Each forearm needs two of these, one for each end of the wrist's bending travel, so 400 a year. They stop the wrist when a program drives it too far.

The buffer lies on a flat sloping seat in the forearm's aluminium fork. The seat offers 14 mm along the slope and 70 mm across it, and can take M3 threads. The wrist is a plain cylinder of 74 mm diameter that runs along the slope. At the end of its permitted travel its surface is 5.3 mm from the seat. It then closes by about 1.1 mm per degree, and should be held within 2° more.

The strike is 66 mm from the joint's axis. With the drive stalled at 54 N m, that is 820 N. The wrist's paint and housing must survive. Replacement is from outside with a hex key.

A round, painted wrist striking a flat seat needs something soft that spreads the line contact. I use polyurethane of 95 Shore A, cut from strip and milled and drilled. A mould isn't worth its cost for 400 small flat pieces.

The thickness is 4 mm. The wrist meets it about 1.2° past its travel, which leaves some 0.8° for it to give. The block is 11 mm wide on the 14 mm slope and 46 mm long, with 2 mm corners. If it yields about 0.7 mm, the contact is some 14 mm wide: 820 N / (11 x 14) gives about 5 MPa. That is to be tested.

Two M3 button screws hold it, 36 mm apart. The wrist curves away from the middle, so the 1.65 mm heads lie clear of it without a counterbore. The full thickness therefore stays under each head.

The model, in CadQuery:

```python
"""Pitch buffer."""

import cadquery as cq

CLEAR = {3: 3.4, 4: 4.5, 5: 5.5, 6: 6.6, 8: 9, 10: 10.5}
PITCH_BUFFER = dict(width=11, length=46, thick=4, screws=36)

sizes = PITCH_BUFFER

buffer = (
    cq.Workplane("XY")
    .box(sizes["width"], sizes["length"], sizes["thick"], centered=(True, True, False))
    .edges("|Z")
    .fillet(2)
    .faces(">Z")
    .workplane(origin=(0, 0, sizes["thick"]))
    .pushPoints([(0, sizes["screws"] / 2), (0, -sizes["screws"] / 2)])
    .hole(CLEAR[3])
)

result = buffer
```
